- Closes the outer end of a rover's wheel hub against sand and water, and takes the scrapes there.
- Datum z 0: the outer face of the wheel's side ring; z outward, mm.
- A drive flange, 117.5 across, stands on that face to z 5. Six M5 countersunk screws, 25 long, on a 106 circle clamp cover and flange to the hub; their threads start at z −4.
- An O-ring, 78 × 2, lies on the flange's face and seals when pressed to 1.6.
- Pin heads, 6.4 across and 0.6 high, stand on the ring on a 166 circle and must stay free.
- Only the flange may take the clamping.
- Needed: four a year.

The pin heads leave a circle of 159.6 mm, so the cover is 158 mm across. It is turned from 6061-T6, which is light and doesn't rust, and then painted.

A recess 118 mm wide drops over the drive flange. The rim ends 0.4 mm above the side ring, so the screws clamp the flange and not the rim. Inside that recess a second one, 1.6 mm deep, presses the O-ring as it needs.

The cover is 9.6 mm high and reaches z 10, which leaves 5 mm of metal at the screws, enough for full countersinks. Elsewhere that thickness is only weight. The middle is dished to a 2 mm skin, and a ring groove from 122 to 152 mm in the inner face leaves 2 mm there too. The outer edge has a 2 mm chamfer, so that stones slide off it.

CAD program (OpenSCAD, mm):

```openscad
/* Hub cover. */

$fn = 360;

BREAK = 0.5;  // lead-in on turned edges
CLEAR = 5.5;  // ISO 273 medium, M5
SINK = 2.24;  // ISO 10642 head over its thread
SCREW = 5;
WHEEL_PCD = 106;
HUB_SCREWS = 6;
CORD_ROOM = 1.6;  // the O-ring's pressed height
FACE_CORD_D = 83.6;  // its recess is 1 narrower than this
DRUM_D = 118;
SHORT = 0.4;
FLANGE_T = 5;
COVER_D = 158;
COVER_H = 10;
COVER_SKIN = 2;
COVER_DISH = 76;
COVER_HOLLOW = [152, 122];  // a ring groove in its inner face
eps = 0.01;

// A countersunk hole down from the origin
module sunk_hole(depth) {
    head_r = SINK * SCREW / 2;
    translate([0, 0, -depth - eps])
        cylinder(d = CLEAR, h = depth + 2 * eps);
    translate([0, 0, -head_r])
        cylinder(r1 = 0, r2 = head_r + eps, h = head_r + eps);
}

module sunk_holes(pcd, count, z, depth) {
    for (k = [0 : count - 1])
        rotate([0, 0, k * 360 / count])
            translate([pcd / 2, 0, z])
                sunk_hole(depth);
}

// A ring standing on z = 0
module sleeve(d, bore, length) {
    rotate_extrude()
        translate([bore / 2, 0])
            square([(d - bore) / 2, length]);
}

// The closed half outline of the turned piece, with its outer corners chamfered
module half_section() {
    r = COVER_D / 2;
    drum_r = DRUM_D / 2;
    cord_r = (FACE_CORD_D - 1) / 2;
    cord_z = FLANGE_T + CORD_ROOM;
    dish_r = COVER_DISH / 2;
    polygon([
        [r - BREAK, SHORT],
        [r, SHORT + BREAK],
        [r, COVER_H - 2],
        [r - 2, COVER_H],
        [0, COVER_H],
        [0, COVER_H - COVER_SKIN],
        [dish_r, COVER_H - COVER_SKIN],
        [dish_r, cord_z + BREAK],
        [dish_r + BREAK, cord_z],
        [cord_r, cord_z],
        [cord_r, FLANGE_T + BREAK],
        [cord_r + BREAK, FLANGE_T],
        [drum_r, FLANGE_T],
        [drum_r, SHORT + BREAK],
        [drum_r + BREAK, SHORT]
    ]);
}

difference() {
    rotate_extrude() half_section();
    sleeve(COVER_HOLLOW[0], COVER_HOLLOW[1], COVER_H - COVER_SKIN);
    sunk_holes(WHEEL_PCD, HUB_SCREWS, COVER_H, COVER_H);
}
```
